Design a guard that keeps a rear wheel's spray and stones off the equipment ahead of it and above it.

Datum: the ground under the axle, on the car's centreline. Sizes are in mm.

- Tyre: 470 across and 120 wide, its middle 470 out from the centreline. It can rise 63 and lean in to 372 out.
- Upper fixing: a seat 551.5 high, right above the axle, with two M6 threads 310 and 336 out.
- Lower fixing: a rail with one M6 thread, 313 ahead of the axle, 340 out and 161.5 high.
- Cover the tyre's inner part, from about 300 to 460 out. The body's own arch covers the rest.
- At least 15 clear of the tyre at all times.
- Each thread sits up to half a millimetre off its place.
- 40 a year, in water and road salt.

One strip of sheet, bent in side view only, can cover the wheel's top and front without a forming tool. It is 160 mm wide, 2 mm thick, in 5052 aluminium, which bends well and resists salt; powder coat protects it further.

From 80 mm behind the axle it runs level over the tyre, curves down with a rolled inside radius of 200 mm, drops 287 mm ahead of the axle and ends in a short foot on the rail. The tyre's top rises to 533 mm and the sheet's underside is at 551.5 mm, so 18.5 mm is left there. The large radius follows the tyre, keeps more clearance than that and stiffens the strip. The foot has a sharp bend of 2 mm inside radius.

Three 7.5 mm holes match the threads: two near the inner edge at the top, one in the foot. They leave 0.75 mm each way for the scatter of welded mounts.

The part in build123d (millimetres):

```python
"""Left rear liner. x points ahead, y outward and z up from the ground; the brief's datum lies at x = -685, y = -380."""

from build123d import *

RIGHT = 1
Z = Vector(0, 0, 1)
WHEELBASE = 1370
FRONT_X = -WHEELBASE / 2
TAIL_SEAT_Z = 430
FLOOR_Z = 160
TUBE = (40, 2, 4)
HALF = TUBE[0] / 2
SIDE_RAIL_Y = 340
UPPER_Z = TAIL_SEAT_Z + HALF
BEAM_Z = UPPER_Z + TUBE[0]
NUT_HEAD = 1.5
LINER_Y, LINER_W, LINER_FOOT_X, LINER_SCREW_Y = 380, 160, 372, (320, 360)
LINER_SEAT_Z = BEAM_Z + TUBE[0]
REAR_LINER_SCREW_Y = (310, 336)
SHEET_Z = FLOOR_Z + NUT_HEAD
LINER_SHEET, REAR_LINER_SHEET = (([(FRONT_X - 80, z + HALF + NUT_HEAD + 1), (-398, z + HALF + NUT_HEAD + 1), (-398, SHEET_Z + 1), (-356, SHEET_Z + 1)], 2, (200, 2), LINER_W) for z in (BEAM_Z, LINER_SEAT_Z))


def swept(section, points, radii):
    """A section drawn along a line in side view, with a bend at each corner."""
    with BuildPart(mode=Mode.PRIVATE) as part:
        with BuildLine(Plane.XZ) as line:
            FilletPolyline(*points, radius=radii)
        (x, z), (next_x, next_z) = points[:2]
        sweep(Plane((x, 0, z), (0, 1, 0), (next_x - x, 0, next_z - z)) * section, Wire(line.line.edges()))
    return part.part


def folded(sheet, holes):
    """Folded sheet. A hole is (point on the sheet, axis, diameter)."""
    points, thickness, radii, width = sheet
    strip = swept(Face.make_rect(width, thickness), points, [radius + thickness / 2 for radius in radii])
    with BuildPart() as part:
        add(strip)
        add([Solid.make_cylinder(d / 2, 12, Plane(point, z_dir=axis).offset(-6)) for point, axis, d in holes], mode=Mode.SUBTRACT)
    return part.part


LINER_SCREWS, REAR_LINER_SCREWS = ([(FRONT_X, y, z + HALF) for y in row] + [(-LINER_FOOT_X, SIDE_RAIL_Y, FLOOR_Z)] for row, z in ((LINER_SCREW_Y, BEAM_Z), (REAR_LINER_SCREW_Y, LINER_SEAT_Z)))
side = RIGHT
sheet = REAR_LINER_SHEET
screws = REAR_LINER_SCREWS

result = folded(sheet, [((x, side * (y - LINER_Y), z), Z, 7.5) for x, y, z in screws])
```
